Inside a bolt cutter, this lever takes the push of one handle and spreads the tail of the lower jaw.

Datum: its fixed pivot B, with X towards the jaw pivot E.

- B: 5.9 mm journal, in a fork with a 7.3 mm gap. The journal is an eccentric, 0.4 mm off its bolt's axis, and locks at six settings to take up wear of the cutting edges. The places given here are for the setting that holds the jaws widest.
- E at (20.3, 0): jaw tail 7 mm thick, eye radius 5.5, leaving E at 12° to 69° from X; bolt shoulder 5.9 mm, 14 mm long.
- Drive roller, 8 mm in diameter and 7 mm long, on the handle, 27.7 mm from hinge C. The handle's walls there are 7.3 mm apart.
- Shut: roller at (-0.3, -40.3), C at (6.2, -13.3). Open: roller at (3.1, -28.7), C at (-13.3, -6.3). C's knuckle has a radius of 5.4 mm.
- In the cut, roller at (0.5, -37.8): the lever may turn at most 0.65 times as fast as the handle.
- Past shut it must stop on a fixed horn of radius 2.7, centred at (-14.1, -31.7).
- Loads: 4.7 kN at E, 2.1 kN at the roller.
- 30,000 a year; one hardening.

The roller's distance from B changes through the stroke, so it needs a slot. I lean the slot 16° off the line to B, which holds the lever to 0.62 of the handle's speed in the cut. It is 8.1 mm wide, and its inner end is the open stop.

The web is 7 mm thick to run in both 7.3 mm gaps. At shut the hinge knuckle sits inside the lever's outline, so the lever curves round it with an 8 mm hollow. That leaves a throat about 7.5 mm wide, carrying 50 Nm. At 7 mm thick it would see some 770 MPa. The jaw fork at E has to be 14 mm thick anyway, so I extend its boss down the throat, which brings the stress to about 500. The boss has a 1 mm radius at its foot.

It is a forging in 42CrMo4, milled on its faces, slot, bores and fork, then hardened and blackened. A hook on the foot lands on the horn.

The part in FreeCAD (millimetres):

```python
"""Lever."""

import FreeCAD as App
import Part
from FreeCAD import Vector
from math import acos, atan2, cos, degrees, radians, sin, tan

DRAFT = 5
FORGED_EDGE = 1
BLADE_T, FORK_T, FORK_GAP = 7, 14, 7.3  # thicknesses
LINK_HOLE = 6
PLAY = 0.1
FORGE_STOCK = 1.1
PIVOT_A, PIVOT_B, PIVOT_C = (66, 3.8), (59.8, -16.4), (50.8, -27.7)
HINGE, PIVOT_D = (50.5, 4.6), (22.8, 4.6)
TOGGLE, FOOT_ANGLE, DRIVE_D = 20.3, -90.4, 8
SLOT_ANGLE, SLOT_IN, SLOT_OUT, SLOT_W = -106, 12.1, 2.5, DRIVE_D + PLAY  # its inner end is the open stop
LEVER = [(0, 0, 5.5), (5.5, -13.7, -8), (7.7, -18.6, -4.6), (2.4, -29, 6.8), (-8.6, -28.6, -3), (-10.1, -34.6, 2.3), (-15.2, -44, -7), (0.2, -43.4, 6.5),
         (9, -33.7, 6), (TOGGLE, 0, 6), (9.4, 13.6, -11)]
BOSS, BOSS_DRAFT = [(22, 3, 13.5), (8.9, -13.2, -5.5), (19, -19.4, 5.5)], 20
BOSS_ROOT = 1
LEVER_FORK_ANGLE, LEVER_FORK_DEPTH = 35, 6.2
CAM_THROW = 0.4
SPREAD = 90.3
Z = Vector(0, 0, 1)


def polar(length, angle):
    return Vector(length * cos(radians(angle)), length * sin(radians(angle)), 0)


def heading(vector):
    return degrees(atan2(vector.y, vector.x))


def tangents(arcs):
    """For each arc of an outline: its start, middle and end."""
    normals = []
    for (x, y, r), (u, v, s) in zip(arcs, arcs[1:] + arcs[:1]):
        step = Vector(u - x, v - y, 0)
        normals.append(heading(step) - degrees(acos((r - s) / step.Length)))
    points = []
    for (x, y, r), start, end in zip(arcs, normals[-1:] + normals, normals):
        sweep = (end - start) % 360 if r > 0 else -((start - end) % 360)
        points.append([Vector(x, y, 0) + polar(r, start + sweep * part) for part in (0, 0.5, 1)])
    return points


def outline(arcs):
    points = tangents(arcs)
    edges = []
    for (start, middle, end), following in zip(points, points[1:] + points[:1]):
        edges.append(Part.Arc(start, middle, end).toShape())
        edges.append(Part.LineSegment(end, following[0]).toShape())
    return Part.Face(Part.Wire(edges))


def through(arcs):
    """An outline extruded well past both sides of the part."""
    return outline(arcs).translated(Z * -FORK_T).extrude(Z * (2 * FORK_T))


def drafted(arcs, height, draft, edge=0):
    """An outline raised from the parting plane, with draft and a rounded top edge."""
    inset = height * tan(radians(draft))
    top = [(x, y, r - inset) for x, y, r in arcs]
    rise = Vector(0, 0, height)
    low = tangents(arcs)
    high = [[point + rise for point in points] for points in tangents(top)]
    faces = [outline(arcs), outline(top).translated(rise)]
    for i, (start, middle, end) in enumerate(low):
        following = (i + 1) % len(low)
        arc = Part.Arc(start, middle, end).toShape()
        sweep = degrees(arc.LastParameter - arc.FirstParameter)
        slope = Part.LineSegment(start, high[i][0]).toShape()
        faces.append(slope.revolve(arc.Curve.Center, arc.Curve.Axis, sweep))
        faces.append(Part.Face(Part.makePolygon([end, low[following][0], high[following][0], high[i][2], end])))
    shell = Part.makeShell(faces)
    shell.sewShape()
    if shell.Volume < 0:
        shell.reverse()
    body = Part.makeSolid(shell)
    if edge:
        body = body.makeFillet(edge, [e for e in body.Edges if e.CenterOfMass.z > height - 0.01])
    return body


A, C = Vector(*PIVOT_A), Vector(*PIVOT_C)
CAM_TURN = heading(A - Vector(*PIVOT_B)) + 30  # the eccentric journal's widest setting: the others close worn edges by up to 0.35, their tips by 0.55
B = Vector(*PIVOT_B) + polar(CAM_THROW, CAM_TURN)
D = C + polar(PIVOT_D[0] - HINGE[0], SPREAD)
FOOT = polar((D - B).Length, FOOT_ANGLE)


def fork_slot():
    slot = Part.makeBox(30, 80, FORK_GAP, Vector(-LEVER_FORK_DEPTH, -40, -FORK_GAP / 2))
    slot.Placement = App.Placement(Vector(TOGGLE, 0, 0), App.Rotation(Z, LEVER_FORK_ANGLE))
    return slot


def lever_forging():
    web = BLADE_T / 2 + FORGE_STOCK
    envelope = Part.makeBox(120, 120, 2 * web, Vector(-60, -60, -web)).fuse(
        drafted(BOSS, FORK_T / 2, BOSS_DRAFT).translated(Vector(0, 0, web))
    )
    half = drafted(LEVER, FORK_T / 2, DRAFT, FORGED_EDGE).common(envelope)
    return half.fuse(half.mirror(Vector(0, 0, 0), Z))


milled = Part.makeBox(120, 120, BLADE_T, Vector(-60, -60, -BLADE_T / 2)).fuse(through(BOSS))
root = App.BoundBox(-50, -50, -BLADE_T / 2 - 0.1, 50, 50, BLADE_T / 2 + 0.1)
milled = milled.makeFillet(BOSS_ROOT, [e for e in milled.Edges if root.isInside(e.CenterOfMass)])

slot_ends = [FOOT + polar(SLOT_OUT, SLOT_ANGLE), FOOT - polar(SLOT_IN, SLOT_ANGLE)]
drive_slot = through([(end.x, end.y, SLOT_W / 2) for end in slot_ends])

link_holes = [
    Part.makeCylinder(LINK_HOLE / 2, 2 * FORK_T, Vector(x, 0, -FORK_T))
    for x in (0, TOGGLE)
]

result = lever_forging().common(milled).cut(fork_slot()).cut(drive_slot)
for hole in link_holes:
    result = result.cut(hole)
result = result.removeSplitter()
Part.show(result)
```
